For moving, a glovebox stand is lifted by two beams laid across it, and four of these parts pass the lift from the beams to the stand. Each sits on the outside of a vertical steel face 56 to 60 mm high, which has two M6 threads 75 mm apart at mid-height; 142 mm above the line of these threads it must offer the beam a level seat, facing down and reaching inward, with room for two M12 bolts 75 mm apart and 36 mm inside the face. Castors swivel under two of the faces, and their tyres reach up to 65 mm below the line of threads, so the part must end above that. Stand and chamber weigh about 270 kg, so a seat is pushed up with 0.7 kN on average, but locks that hang out at one side can put 1.5 kN on one seat, and 1200 parts are needed a year.

The lift acts 36 mm inside the face, so it tries to lean the part outward as well as raise it. One angle of 4 mm S235, cut, folded once and powder coated, gives both the upright and the seat without a weld.

With 1.5 kN the upright carries 1500 x 38 = 57,000 N mm, measured to the middle of its sheet. Its weakest section is a row of two 6.6 mm holes, which leaves 137 of the 150 mm width: 365 mm³ and 156 MPa. In 3 mm sheet it would be about 275 MPa, past the 235 MPa yield.

The upright runs on below the screws, so it bears on the lower part of the face while the screws hold it back. The seat is 66 mm deep behind the face and has 13 mm holes for the M12 bolts. Four more 6.6 mm holes lie above and below the pair in use.

CAD program (CadQuery, mm):

```python
"""Transport bracket, drawn lying down: Z = 0 is the stand's face, +Z points outward, +Y is up, and Y = 0 is the line of the threads."""

import cadquery as cq

BRACKET_W = 150
BRACKET_T = 4
BRACKET_PITCH = 75
CLEAR = {4: 4.5, 5: 5.5, 6: 6.6, 8: 9}  # ISO 273 medium

# Folded sheet: the upright lies flat, and the seat is folded toward -Z at its upper end
part = (
    cq.Workplane("YZ")
    .polyline([
        (146, -66),
        (146, BRACKET_T),
        (-64, BRACKET_T),
        (-64, 0),
        (146 - BRACKET_T, 0),
        (146 - BRACKET_T, -66),
    ])
    .close()
    .extrude(BRACKET_W / 2, both=True)
)
part = part.edges(cq.selectors.NearestToPointSelector((0, 146 - BRACKET_T, 0))).fillet(BRACKET_T)
part = part.edges(cq.selectors.NearestToPointSelector((0, 146, BRACKET_T))).fillet(2 * BRACKET_T)

# Screw holes in the upright
top_holes = (
    cq.Workplane("XY")
    .pushPoints([(side * BRACKET_PITCH / 2, y) for side in (-1, 1) for y in (-48, 0, 40)])
    .circle(CLEAR[6] / 2)
    .extrude(BRACKET_T)
)

# Bolt holes in the seat
flange_holes = (
    cq.Workplane("XZ", origin=(0, 140, 0))
    .pushPoints([(side * BRACKET_PITCH / 2, -36) for side in (-1, 1)])
    .circle(13 / 2)
    .extrude(-8)
)

result = part.cut(top_holes).cut(flange_holes)
```
